A palletizing robot keeps its tool level through a rod whose lower eye is held by a fixed bracket on the turntable. Design that bracket.

Datum: the centre of the rod's eye; x forward, z up, depth back toward the robot's middle.

- The eye turns on a pin with a 20 mm pilot 6 mm long and an M12 stud that ends 24 mm past its collar. The pin's collar needs a flat face at depth 20.
- The turntable offers a level seat at z = −349. It has M10 threads at x = −27 and 47, depths 73 and 96, and 8 mm pins at x = −15 (round) and 35 (diamond), depth 40, that stand 13 mm out of the seat.
- The rod pulls with up to 10.9 kN, pointing forward and 10° down. It pushes with up to 9.6 kN when it leans 35° back from upright.
- The robot's arm passes in front of the head: above z = −60, stay within 32 mm of the eye's axis on that side.
- Indoor, dusty, sometimes splashed. 300 a year.

The pull acts 349 mm above the seat, so this is a short cantilever bent mostly in its own plane. I make it a tapering plate, about 103 mm wide just above the foot and narrow at the head, where the arm passes.

Cast iron in sand suits 300 a year and gives plate, ribs, boss and foot in one piece. The web is 16 mm thick. Alone it would see 10.7 kN × 309 mm / (16 × 103²/6) = about 117 MPa. Three ribs of about 8 mm, left between two troughs, lower that. The rod also twists the plate, because it runs in front of it; that is to be tested.

The foot is 40 mm high, with a milled ledge for the four M10 heads. Two reamed holes take the pins. The head's boss is 54 mm across at its face, and its M12 hole is blind. Only the foot, ledge and boss face are milled.

CAD program (CadQuery, mm):

```python
"""Horn. From the eye's axis, x is forward and y up; z points out toward the rod. The eye's centre is at z = 210, so the brief's depth is 210 - z."""

import math
import cadquery as cq

SHOULDER_OUT = 125
SHOULDER_UP = 520
REAR_LINK, REAR_ANGLE = 270, 148.5  # distance and direction from the arm's shoulder axis to the eye's axis


def polar(radius, angle, centre=(0, 0)):
    return centre[0] + radius * math.cos(math.radians(angle)), centre[1] + radius * math.sin(math.radians(angle))


def grid(xs, ys):
    return [(x, y) for x in xs for y in ys]


SHOULDER = (SHOULDER_OUT, SHOULDER_UP)
HORN_PIVOT = polar(REAR_LINK, REAR_ANGLE, SHOULDER)
STOCK = 3
DRAFT = 2
LEAD_IN = 0.6
PITCH = {3: 0.5, 4: 0.7, 5: 0.8, 6: 1, 8: 1.25, 10: 1.5, 12: 1.75, 16: 2}  # ISO 261
CLEAR = {3: 3.4, 4: 4.5, 5: 5.5, 6: 6.6, 8: 9, 10: 11, 12: 13.5}  # ISO 273
POINT = 140

HORN_SEAT = 312  # height above the robot's foot, like SHOULDER_UP; not from the eye
HORN_SPOTS = grid((-132, -58), (-137, -114))  # these and the dowels: x forward and y away from the rod, from the turntable's axis
HORN_DOWELS = grid((-120, -70), (-170,))
HORN_BACK, HORN_FACE, HORN_FLOOR, HORN_LEDGE, BOSS_R = 150, 190, 166, 148, 27
HORN_FOOT = (-43, 63, HORN_SEAT - HORN_PIVOT[1], 40, 102, 196)  # from x, to x, underside, height, from z, to z
HORN_EDGES = [(-312, -45, 58), (-215, -57, 29), (-120, -58, 18), (-30, -34, 24), (0, -19, 24)]  # height, rear edge, front edge
HORN_RIB, HORN_MIDDLE = 8, [(-312, 7), (-215, -9), (-120, -12), (-30, -2)]
DOWEL_D, DOWEL_DEPTH = 8, 13
PIN_D = 20
STUB_THREAD = 12
PIN_PILOT = 6
PIN_DEPTH = 28


def boss(d, height, edge=2, draft=DRAFT):
    """A drafted round boss that stands on the XY plane; d is its size at the top."""
    base = d / 2 + height * math.tan(math.radians(draft))
    return cq.Workplane("XY").circle(base).extrude(height, taper=draft).faces(">Z").edges().fillet(edge)


def pad(size, radius, height, edge, draft=DRAFT):
    """A drafted pad with rounded corners that stands on the XY plane, its top edge rounded."""
    profile = cq.Sketch().rect(*size).vertices().fillet(radius)
    return cq.Workplane("XY").placeSketch(profile).extrude(height, taper=draft).faces(">Z").edges().fillet(edge)


def point_length(d):
    """The length of the drill's point."""
    return d / 2 / math.tan(math.radians(POINT / 2))


def strip(left, right, z):
    """A closed wire between two curves that run side by side through (x, y) places."""
    return (
        cq.Workplane("XY", origin=(0, 0, z))
        .spline(left)
        .lineTo(*right[-1])
        .spline(right[-2::-1], includeCurrent=True)
        .close()
        .val()
    )


def shifted(curve, by):
    return [(x + by, y) for x, y in curve]


def shortened(curve, by):
    return [(curve[0][0], curve[0][1] + 4 + by), *curve[1:-1], (curve[-1][0], curve[-1][1] - by)]


x0, x1, low, height, z0, z1 = HORN_FOOT
rear, front = [(a, y) for y, a, _ in HORN_EDGES], [(b, y) for y, _, b in HORN_EDGES]
middle = [(x, y) for y, x in HORN_MIDDLE]

# Arm
sections = [
    strip(shifted(rear, inset), shifted(front, -inset), z)
    for z, inset in ((HORN_BACK, -1.4), (HORN_FACE - 4, 0), (HORN_FACE - 2, 1.6))
]
horn = cq.Workplane(obj=cq.Solid.makeLoft(sections, True))
for left, right, a, b in ((rear[:-1], middle, HORN_RIB, HORN_RIB / 2), (middle, front[:-1], HORN_RIB / 2, HORN_RIB)):  # two troughs leave three ribs
    sections = [
        strip(shortened(shifted(left, a + by), end), shortened(shifted(right, -b - by), end), z)
        for end, by, z in ((2.5, 2, HORN_FLOOR), (0, -0.5, HORN_FACE))
    ]
    horn = horn.cut(cq.Workplane(obj=cq.Solid.makeLoft(sections)))

# Boss, faced on the rod's side
horn = horn.union(boss(2 * BOSS_R, HORN_FACE + STOCK - HORN_BACK, 4).translate((0, 0, HORN_BACK)))
horn = horn.union(boss(2 * BOSS_R + 2, 4, 3, 6).mirror("XY").translate((0, 0, HORN_BACK)))
horn = horn.cut(cq.Workplane("XY", origin=(0, 0, HORN_FACE)).circle(BOSS_R + 5).extrude(STOCK + 1))

# Foot, machined on its underside and its ledge
foot_size = (x1 - x0 + 3, height + 2 * STOCK + 2)
foot_x = (x0 + x1) / 2
foot = (
    pad(foot_size, 4, z1 - HORN_BACK, 2, 1.5)
    .union(pad(foot_size, 4, HORN_BACK - z0, 2, 1.5).mirror("XY"))
    .translate((foot_x, low + height / 2, HORN_BACK))
)
underside = cq.Workplane("XY", origin=(foot_x, low - 10, z0 - 1)).box(
    x1 - x0 + 20, 10, z1 - z0 + 2, centered=(True, False, False)
)
ledge = cq.Workplane("XY", origin=(foot_x, low + height, z0 - 1)).box(
    x1 - x0 + 20, 10, HORN_LEDGE - z0 + 1, centered=(True, False, False)
)
horn = horn.union(foot.cut(underside).cut(ledge))

# Pilot bore and thread for a rod pin
core = STUB_THREAD - PITCH[STUB_THREAD]
pin_hole = (
    cq.Workplane("XZ", origin=(0, 0, HORN_FACE))
    .polyline([
        (0, 0),
        (PIN_D / 2 + LEAD_IN, 0),
        (PIN_D / 2, -LEAD_IN),
        (PIN_D / 2, -PIN_PILOT - 1),
        (STUB_THREAD / 2, -PIN_PILOT - 1),
        (STUB_THREAD / 2, -PIN_DEPTH),
        (core / 2, -PIN_DEPTH),
        (core / 2, -PIN_DEPTH - 6),
        (0, -PIN_DEPTH - 6 - point_length(core)),
    ])
    .close()
    .revolve(360, (0, 0, 0), (0, 1, 0))
)
horn = horn.cut(pin_hole)

# Bolt holes
bolt_holes = (
    cq.Workplane(cq.Plane((-HORN_PIVOT[0], low + height, 0), (1, 0, 0), (0, 1, 0)))
    .pushPoints(HORN_SPOTS)
    .circle(CLEAR[10] / 2)
    .extrude(-height - 1)
)
horn = horn.cut(bolt_holes)

# Dowel holes
for x, y in HORN_DOWELS:
    dowel_hole = (
        cq.Workplane("XY", origin=(x - HORN_PIVOT[0], low, -y))
        .polyline([
            (0, -1),
            (DOWEL_D / 2, -1),
            (DOWEL_D / 2, DOWEL_DEPTH),
            (0, DOWEL_DEPTH + point_length(DOWEL_D)),
        ])
        .close()
        .revolve(360, (0, 0, 0), (0, 1, 0))
    )
    horn = horn.cut(dowel_hole)

result = horn
```
